Design the upper shell, wings included, of a toy shuttle about 95 mm long, handled by children indoors; 100,000 a year. The datum is the plane where it meets the belly shell, with x aft from the display post's axis. The belly's wings reach 34 mm to each side, and it brings three 2 mm ribbed pins, 2.5 mm long, on the centreline at x = −19, 12 and 34.2. Trapped between the shells is a clear blue plate, 1.2 mm thick and centred on the datum plane. Its leading edges rise 2 mm above the datum, and eight studs, for 2.8 x 2.4 mm openings, show through the wings at x = 29, y = ±12.6, 17.7, 22.8 and 27.9. A windscreen has two 1.6 mm pegs, 1.8 mm long, pointing down at x = −35.8, y = ±1.8. A tail fin has two 2 mm pegs, 2.7 mm long, at x = 26.8 and 30.2, and an engine plate has two, 2.6 mm long, at y = ±4, z = 12 on the tail face, x = 38.4.

Nearly everything this shell meets comes from below or above, so it is an ABS moulding that opens upward and parts in the wing plane. Only the engine plate's two sockets face aft; one slide forms them with the tail face.

The fuselage is hollow with 1.2 mm walls. Three posts hang from its roof to take the belly's pins. A keel 3.8 mm wide under the pod roof gives the fin's pegs depth that the thin roof lacks.

Each wing's flat top meets a curved edge, so behind the clear edge it starts 1.75 to 2.2 mm high, within 0.25 mm of the edge's 2 mm. It rises about 1 in 10 inward. A shallow pocket underneath takes half of the trapped plate. Left solid, the wings would be up to 3.7 mm thick at their roots, three times the 1.2 mm walls, and the posts 4.3 mm where they join the roof; both would leave sink marks in plain sight. So the wings and the fairings ahead of them are cored from below to a 1.2 mm skin, with ribs, 0.6 mm thick at the foot and nearly 0.7 mm at the skin, that hold the plate down. The posts' sockets run on, tapering, until 1.2 mm of roof is left, which is at z = 11.2 in the two front ones.

What stays solid at the wings' edges, tips and front roots is at most about 2.4 mm thick and may leave faint marks. The posts' walls are still 1.2 mm thick at the roof and leave faint rings there. A fine spark-eroded texture on the wings and the roof is there to hide both; it is cut into the mould, and the model below does not show it. The keel leaves a mark too; the fin hides most of it and of the rear post's ring.

The bay doors' sills are small steps, because a groove in the fuselage's side would lock in the mould.

The part in build123d (millimetres):

```python
"""Shuttle top."""

import math
from bisect import bisect
from functools import cache
from itertools import accumulate
from build123d import *

WALL = 1.2
DRAFT = 1.0  # degrees
GAP = 0.1  # between faces that pass each other
LEAD = 0.3  # lead-in chamfers
LINE_W, LINE_DEEP = 0.4, 0.2  # panel lines
PIN_D, PIN_L = 2.0, 2.5  # shell pins
BOSS_D = 4.0
BELLY = -5.6
TAIL_X = 38.4
POD_X = 22.8
POD_W = 10.4
FULL = (2.7, 3.5)
FUSELAGE = [(-48.2, -3.4, 3.4, -2.9, 3.2, (2.1, 2.3), 0), (-42, -4.8, 4.8, -4, 5, (2.1, 2.6), 0), (-38.5, -6, 6, -4.7, 6.8, (2.2, 3), 0), (-34.2, -7.1, 7.1, -5.2, 10.5, (2.4, 3.3), 0), (-30, -7.8, 7.8, -5.5, 12, (2.6, 3.5), 0),
            (-24, -8.3, 8.3, BELLY, 12.4, FULL, 0), (0, -8.3, 8.3, BELLY, 12.4, FULL, 0), (POD_X + 2.5, -8.3, 8.3, BELLY, 12.4, FULL, 0)]
NOSE_DOME = 3
BAY_LINES, NOSE_LINE = [-24.2 + 11.3 * k for k in range(5)], -44.4
BAY_SILL = (7.55, 5.7)  # a small step, where a groove would hold in the mould
POD_SIDE = [(POD_X, 0), (TAIL_X, 0), (TAIL_X, 16.4), (POD_X + 0.5, 13.6, 2)]
LEADING_EDGE = [(-2.7, 11.2), (5.8, 13), (12.2, 17.2), (17.3, 22.8), (22.4, 27.8), (27, 30.3), (30.4, 31)]
EDGE_RIBS, EDGE_W, EDGE_H, WEB_T = 13, 3.3, 2, 1.2
WING_RISE, WING_UNDER, STRAKE_X = 0.1, 1.8, -16
CHINE = [(-30.5, 0.9), (-12.9, 2.9), (-7, 2.9), (2, 1.3)]  # x and radius of the fairing that runs from the nose into each wing
CHINE_Y, CHINE_SPLAY = 6.4, 2.5
CHINE_ROOM = [(-20, 0.9), (-12.9, 1.7), (-7, 1.7), (-4.5, 1.25)]  # x and radius of the room that its wall leaves in the fairing
WING_PANEL = [(8, 9.4), (21.6, 9.4), (21.6, 11.4), (26.2, 11.4), (26.2, 26), (17.5, 18.2)]
WING_CORES = [[(-10, 8.4), (-3.6, 8.4), (-4, 11.9), (-4.7, 11.9)],  # hollows under the right wing; the ribs between them pass between the lights and hold the blue plate down
              [(3.5, 8.4), (22.7, 8.4), (22.7, 10.5, 1.5), (35, 10.5), (34.5, 14.85), (14.2, 14.85), (7.2, 10.2), (3.5, 9)],
              [(14.7, 15.45), (34.5, 15.45), (34, 19.95), (18.7, 19.95)],
              [(19.2, 20.55), (33.9, 20.55), (33.5, 25.05), (23.7, 25.05)],
              [(24.5, 25.65), (33.4, 25.65), (33.2, 28.1), (29, 28.1)]]
WING_LIGHTS, LIGHT_X, LIGHT_L, LIGHT_W = [12.6 + 5.1 * k for k in range(4)], 29, 2.8, 2.4
SHUTTLE_PINS = (-19, 12, 34.2)
GLASS_PEGS = (-35.8, 1.8)
GLASS_PEG_D = 1.6
FIN_PEGS = (26.8, 30.2)
ENGINE_PEG = (4, 12)
SILL_Z, GLASS_BACK = 5.8, -28.4
ROOF = [(GLASS_BACK + 3, 5.8), (-31.5, 4.8, 4), (-34.4, 2.2, 2.6)]
ADD = Mode.ADD
CUT = Mode.SUBTRACT
ASIDE = Mode.PRIVATE
X, Y, Z = Vector(1, 0, 0), Vector(0, 1, 0), Vector(0, 0, 1)
level, side, front = Plane.XY.offset, Plane.XZ.offset, Plane.YZ.offset  # sketch planes: (x, y) facing up, (x, z) facing -y, (y, z) facing +x
ALONG_X = Plane(origin=(0, 0, 0), x_dir=Y, z_dir=X)


def facing(at, way):
    return Plane(origin=Vector(at), z_dir=way)


def outline(corners):
    """A face through corners (u, v), or (u, v, radius) where they are rounded."""
    spots, bends, edges = [Vector(c[0], c[1]) for c in corners], [], []
    for k, (p, c) in enumerate(zip(spots, corners)):
        a, b = (spots[k - 1] - p).normalized(), (spots[(k + 1) % len(spots)] - p).normalized()
        r, half = c[2] if len(c) > 2 else 0, math.radians(a.get_angle(b)) / 2
        bends.append((p + a * (r / math.tan(half)), p + (a + b).normalized() * (r / math.sin(half) - r), p + b * (r / math.tan(half))) if r else (p,))
    for bend, following in zip(bends, bends[1:] + bends[:1]):
        if len(bend) == 3:
            edges.append(Edge.make_three_point_arc(*bend))
        if (following[0] - bend[-1]).length > 1e-5:
            edges.append(Edge.make_line(bend[-1], following[0]))
    return upward(Face(Wire(edges)))


def upward(face):
    return face if face.normal_at().Z > 0 else -face


def rect(u0, v0, u1, v1, r=0):
    return outline([(u0, v0, r), (u1, v0, r), (u1, v1, r), (u0, v1, r)])


def both_sides(half):
    """Corners for u > 0, and their mirror images."""
    return [*half, *((-c[0], *c[1:]) for c in reversed(half))]


def pad(plane, shapes, depth, draft=0, mode=ADD, both=False):
    """Extrudes a sketch from plane; with draft it narrows on the way."""
    with BuildSketch(plane) as sketch:
        add(shapes)
    ways = (1, -1) if both else (math.copysign(1, depth),)
    solids = [s for w in ways for f in sketch.sketch.faces() for s in extrude(f if w > 0 else -f, abs(depth), dir=plane.z_dir * w, taper=draft, mode=ASIDE).solids()]
    return place(solids[0].fuse(*solids[1:]) if solids[1:] else solids[0], mode)


def turn(profile, plane=Plane.XY, mode=ADD, arc=360, start=0):
    """Revolves corners (radius, height) about the plane's normal."""
    face = plane.location * Rot(0, 0, start) * Plane.XZ.location * outline(profile)
    return place(revolve(face, Axis(plane.origin, plane.z_dir), arc, mode=ASIDE), mode)


def place(shape, mode=ADD):
    shape = Compound(shape) if isinstance(shape, list) else shape
    if mode != ASIDE:
        add(shape, mode=mode)
    return shape


def narrowing(length, draft):
    return length * math.tan(math.radians(draft))


def rod(at, way, d, length, draft=0, mode=ADD):
    return turn([(0, 0), (d / 2, 0), (d / 2 - narrowing(length, draft), length), (0, length)], facing(at, way), mode)


def socket(at, way, d, depth, draft=0, clear=0):
    """A hole from its mouth inward, with a lead-in; it is cleared for some way in front of the mouth."""
    r, lead = d / 2, min(LEAD, d / 12)
    mouth = [(0, -clear), (r + lead, -clear)] if clear else [(0, 0)]
    turn([*mouth, (r + lead, 0), (r - narrowing(lead, draft), lead), (r - narrowing(depth, draft), depth), (0, depth)], facing(at, way), CUT)


def grooved(r, heights, deep=LINE_DEEP, wide=LINE_W):
    """Corners of a turned wall with a V-line at each height."""
    return [c for z in heights for c in ((r, z - wide / 2), (r - deep, z), (r, z + wide / 2))]


def section(x, y0, y1, z0, z1, n, mid, slope):
    y, half, edges = (y0 + y1) / 2, (y1 - y0) / 2, []
    for high, power in zip((z1 - mid, z0 - mid), n):
        lean = min(slope * abs(high), 0.6 * half)
        turns = [k * math.pi / 400 for k in range(401)]
        rise = [abs(math.sin(t)) ** (2 / power) if 0 < k < 400 else 0 for k, t in enumerate(turns)]
        fine = [Vector(x, y + (half - lean * r) * math.copysign(abs(math.cos(t)) ** (2 / power), math.cos(t)), mid + high * r) for t, r in zip(turns, rise)]
        run = [0, *accumulate((b - a).length for a, b in zip(fine, fine[1:]))]
        spots = [(bisect(run, s := run[-1] * k / 12) - 1, s) for k in range(1, 12)]
        points = [fine[0], *(fine[i] + (fine[i + 1] - fine[i]) * ((s - run[i]) / (run[i + 1] - run[i])) for i, s in spots), fine[-1]]
        ways = [Vector(0, -lean, way * high).normalized() * (run[-1] / 12) for way in (1, -1)]
        edges.append(Edge.make_spline(points, ways, parameters=list(range(13)), scale=False))
    return edges


def domed(row, depth):
    x, y0, y1, z0, z1, n, mid = row
    return [(x + depth * (1 - math.sqrt(1 - f * f)), y0 * f, y1 * f, mid + (z0 - mid) * f, mid + (z1 - mid) * f, n, mid) for f in (0.15, 0.3, 0.45, 0.6, 0.75, 0.87, 0.95)]


def even(rows, count):
    """Rows at even steps, on curves that pass through the given ones and never overshoot them."""
    flat = [(*r[:5], *r[5], r[6]) for r in rows]
    steps = [math.hypot(b[0] - a[0], max(abs(v - u) for u, v in zip(a[1:5], b[1:5]))) for a, b in zip(flat, flat[1:])]
    rates = [[(v - u) / h for u, v in zip(a, b)] for a, b, h in zip(flat, flat[1:], steps)]
    slopes = [rates[0], *([2 * p * q / (p + q) if p * q > 0 else 0 for p, q in zip(a, b)] for a, b in zip(rates, rates[1:])), rates[-1]]
    out = []
    for i in range(count):
        s, k = i * sum(steps) / (count - 1), 0
        while k < len(steps) - 1 and s > steps[k]:
            s, k = s - steps[k], k + 1
        t, h = s / steps[k], steps[k]
        r = [(1 + 2 * t) * (1 - t) ** 2 * a + t * (1 - t) ** 2 * h * p + t * t * (3 - 2 * t) * b + t * t * (t - 1) * h * q for a, b, p, q in zip(flat[k], flat[k + 1], slopes[k], slopes[k + 1])]
        out.append((*r[:5], (r[5], r[6]), r[7]))
    return out


def sculpted(rows, count, wall=0, dome=0, half=0, draft=0):
    """The body, or the room that a wall leaves inside it. half: 1 or -1 gives only what lies above or below the widest line, and a room reaches a little past it."""
    if wall:
        slope = lambda k, i: (rows[min(k + 1, len(rows) - 1)][i] - rows[max(k - 1, 0)][i]) / (rows[min(k + 1, len(rows) - 1)][0] - rows[max(k - 1, 0)][0])
        rows = [(r[0] + wall * (k == 0), *(r[i] + wall * math.hypot(1, slope(k, i)) * (1 if i % 2 else -1) for i in range(1, 5)), r[5], r[6] - half * wall / 3) for k, r in enumerate(rows)]
    wires = []
    for row in even(domed(rows[0], dome - wall) + rows[1:] if dome else rows, count):
        upper, lower = section(*row, math.tan(math.radians(draft)))
        wires.append(Wire([upper if half > 0 else lower, Edge.make_line(upper @ 1, upper @ 0)] if half else [upper, lower]))
    return Solid.make_loft(wires)


@cache
def fuselage(half, wall=0):
    return sculpted(FUSELAGE, 30, wall, NOSE_DOME, half, 1.5)


def leading_edge():
    """The inner line of the right wing's blue edge."""
    return Edge.make_spline([Vector(p) for p in LEADING_EDGE])


def wing_plan():
    edge, (x0, y0), (x1, y1) = leading_edge(), LEADING_EDGE[0], LEADING_EDGE[-1]
    plan = outline([(x1, y1), (x1, y1 + EDGE_W), (33.8, y1 + EDGE_W, 3), (36.8, 6), (STRAKE_X, 6), (x0 - 0.65, y0 + EDGE_W - 0.1), (x0, y0), (x1 - 5, 10)])
    edges = [e for e in plan.edges() if all((v.center() - Vector(x1 - 5, 10)).length > 0.01 for v in e.vertices())]
    return upward(Face(Wire([edge, *edges])))


def wing_skin(way):
    """Both wings' upper or lower skins, rounded off at the strake and the tip."""
    with BuildPart() as part:
        pad(level(0), wing_plan(), 5 if way > 0 else -WING_UNDER)
        if way > 0:
            add(above_wing(1), mode=CUT)
        rim = max((f for f in part.faces() if f.normal_at().Z * way > 0.9), key=lambda f: f.area).edges()
        fillet([e for e in rim if e.center().X > LEADING_EDGE[-1][0] + 0.1 or (e.center().X < LEADING_EDGE[0][0] - 1 and e.center().Y > 7)], 1.1)
    return [part.part, part.part.mirror(Plane.XZ)]


def web_plan(gap):
    """The blue plate between the wings' skins, with a gap all round."""
    edge, width = leading_edge(), 2 + gap
    outer = [edge @ (k / EDGE_RIBS) + (edge % (k / EDGE_RIBS)).cross(-Z) * (0.6 + gap) for k in range(EDGE_RIBS)]
    inner = [edge @ (k / EDGE_RIBS) + (edge % (k / EDGE_RIBS)).cross(Z) * width for k in range(EDGE_RIBS - 2)]
    outer[0], inner[0] = (p + (edge % 0) * (0.5 - gap) for p in (outer[0], inner[0]))
    bar, back = LIGHT_X - 2.2 - gap, LEADING_EDGE[-1][0] + 1 + gap
    half = [(bar, 27.4 - gap), *((p.X, p.Y) for p in [*inner[::-1], *outer]), (back - 1.3, 31.6 + gap), (back - 1.3, 30.4 + gap), (back, 30.4 + gap)]
    return outline([*half, *((x, -y) for x, y in reversed(half))])


def wing_top():
    """The plane of the right wing's upper face, which rises from the leading edge."""
    a, b = (Vector(*LEADING_EDGE[k], EDGE_H - GAP) for k in (0, -1))
    return Plane(origin=a, x_dir=b - a, z_dir=Z - (b - a).normalized().cross(Z) * WING_RISE)


def above_wing(s):
    room = wing_top() * Solid.make_box(120, 80, 10, Plane((-40, -50, 0)))
    return room if s > 0 else room.mirror(Plane.XZ)


def wing_lights(grow):
    return [Pos(LIGHT_X, s * y) * rect(-LIGHT_L / 2 - grow, -LIGHT_W / 2 - grow, LIGHT_L / 2 + grow, LIGHT_W / 2 + grow, 0.3) for y in WING_LIGHTS for s in (-1, 1)]


def pod_top(x):
    (x0, z0), (x1, z1) = POD_SIDE[3][:2], POD_SIDE[2]
    return z0 + (x - x0) * (z1 - z0) / (x1 - x0)


def pod(wall):
    """The engine pods above the wing, or the room in them."""
    lengthwise = [(POD_X + wall, -wall), (TAIL_X - 2 * wall, -wall), (TAIL_X - 2.3 * wall, pod_top(TAIL_X - 2.3 * wall) - wall), (POD_X + 0.5 + wall, pod_top(POD_X + wall) - wall, 2 - wall)]
    ends = [front(x) * outline(both_sides([(POD_W - wall, -wall), (POD_W - 0.5 - wall, top - 2.6 - wall / 2, 3 - wall), (4.2, top + 0.6 - wall)])) for x in (POD_X - 1, TAIL_X + 1) for top in [pod_top(x)]]
    plan = outline([(POD_X - 0.3 + wall, -POD_W - 0.3 + wall, 2.6), (TAIL_X + 2, -POD_W - 0.3 + wall), (TAIL_X + 2, POD_W + 0.3 - wall), (POD_X - 0.3 + wall, POD_W + 0.3 - wall, 2.6)])
    return pad(side(0), outline(lengthwise), POD_W + 1, mode=ASIDE, both=True) & loft(ends, ruled=True, mode=ASIDE) & pad(level(-2), plan, 20, DRAFT, ASIDE)


def cockpit(grow=0):
    """The notch round the roof in which the glazing stands."""
    with BuildPart() as part:
        pad(level(SILL_Z - grow), rect(-46, -11, GLASS_BACK + grow, 11), 10, -DRAFT)
        roof = [(x + grow, y - grow * 0.8, *(r - grow for r in radius)) for x, y, *radius in ROOF]
        pad(level(SILL_Z - grow), outline([*roof, *((x, -y, *r) for x, y, *r in reversed(roof))]), 10, DRAFT, CUT)
    return part.part


def panel_lines(half, stations):
    """Cutters for the lines that run round the fuselage."""
    slabs = [Solid.make_box(LINE_W, 30, 20, Plane((x - LINE_W / 2, -15, low if half > 0 else -20))) for x, low in stations]
    return [s for slab in slabs for s in slab.cut(fuselage(half, LINE_DEEP)).solids()]


def chines(half):
    """The upper or lower halves of the two fairings."""
    x0, (line, r) = CHINE[0][0], CHINE[1]
    profile = [(0, 0), (CHINE[0][1], 0), *grooved(r, [line - x0]), *((r, x - x0) for x, r in CHINE[2:]), (0, CHINE[-1][0] - x0)]
    right = turn(profile, Plane(Pos(x0, CHINE_Y, 0) * Rot(0, 0, CHINE_SPLAY) * ALONG_X.location), ASIDE, 180, 0 if half > 0 else 180)
    return [right, right.mirror(Plane.XZ)]


def chine_room():
    """What is cored out of the two fairings."""
    x0 = CHINE[0][0]
    profile = [(0, CHINE_ROOM[0][0] - x0), *((r, x - x0) for x, r in CHINE_ROOM), (0, CHINE_ROOM[-1][0] - x0)]
    right = turn(profile, Plane(Pos(x0, CHINE_Y, 0) * Rot(0, 0, CHINE_SPLAY) * ALONG_X.location), ASIDE, start=-90)
    return [right, right.mirror(Plane.XZ)]


first, last = BAY_LINES[0], BAY_LINES[-1]
with BuildPart() as skin:
    add(fuselage(1))
    add(panel_lines(1, [(NOSE_LINE, -1), *((x, -1 if x == BAY_LINES[1] else BAY_SILL[1]) for x in BAY_LINES)]), mode=CUT)
    pad(front(first), [rect(s * BAY_SILL[0], BAY_SILL[1], s * 12, 8) for s in (-1, 1)], last - first, mode=CUT)  # the bay doors' sills, and the seam between them
    place(pad(front(first), rect(-LINE_W / 2, 10, LINE_W / 2, 14), last - first, mode=ASIDE) - fuselage(1, LINE_DEEP), CUT)
with BuildPart() as part:
    add(wing_skin(1))
    trailing = pad(side(0), outline([(LIGHT_X + 2, 4.4), (38, 0.9), (38, 6), (LIGHT_X + 2, 6)]), 40, mode=ASIDE, both=True)  # what lies above the trailing edge
    add(trailing, mode=CUT)
    panel = pad(level(1), outline(WING_PANEL), 5, mode=ASIDE) - Pos(0, 0, LINE_DEEP) * above_wing(1)
    add([panel, panel.mirror(Plane.XZ)])
    add(chines(1))
    add(skin.part)
    add(pod(0))
    add(cockpit(), mode=CUT)
    place(fuselage(1, WALL) - cockpit(WALL), CUT)
    add(pod(WALL), mode=CUT)
    for plan in WING_CORES:  # they leave a skin as thick as the walls
        core = pad(level(0), outline(plan), 5, DRAFT, ASIDE) - Pos(0, 0, -WALL) * above_wing(1) - Pos(-0.3, 0, -WALL) * trailing
        add([core, core.mirror(Plane.XZ)], mode=CUT)
    add(chine_room(), mode=CUT)
    pad(level(0), web_plan(GAP), WEB_T / 2 + 0.05, mode=CUT)
    pad(level(0), wing_lights(0), 5, mode=CUT)
    for x in SHUTTLE_PINS:
        rod((x, 0, (pod_top(x) if x > POD_X else 12.4) - 0.7), -Z, BOSS_D + 0.3, (pod_top(x) if x > POD_X else 12.4) - 0.7, DRAFT)
        socket((x, 0, 0), Z, PIN_D, PIN_L + 0.4)
    pad(side(0), outline([(x, pod_top(x) - drop) for x, drop in ((POD_X + 1, 1.2), (POD_X + 1, 3.6), (SHUTTLE_PINS[-1], 4.2), (SHUTTLE_PINS[-1], 0.7))]), 1.9, both=True)  # keel for the fin's pegs
    for x in SHUTTLE_PINS:  # the posts are cored up to the roof, whose fine texture is there to hide the faint rings they leave
        rod((x, 0, PIN_L + 0.4), Z, PIN_D, (pod_top(x) if x > POD_X else 12.4) - WALL - PIN_L - 0.4, 0.5, CUT)
    for x in FIN_PEGS:
        socket((x, 0, pod_top(x) - 0.3), -Z, PIN_D, 2.6, clear=1)
    for s in (-1, 1):
        socket((TAIL_X, s * ENGINE_PEG[0], ENGINE_PEG[1]), -X, PIN_D, 2.9)
        socket((GLASS_PEGS[0], s * GLASS_PEGS[1], SILL_Z), -Z, GLASS_PEG_D, WALL + 0.1)

result = part.part
```
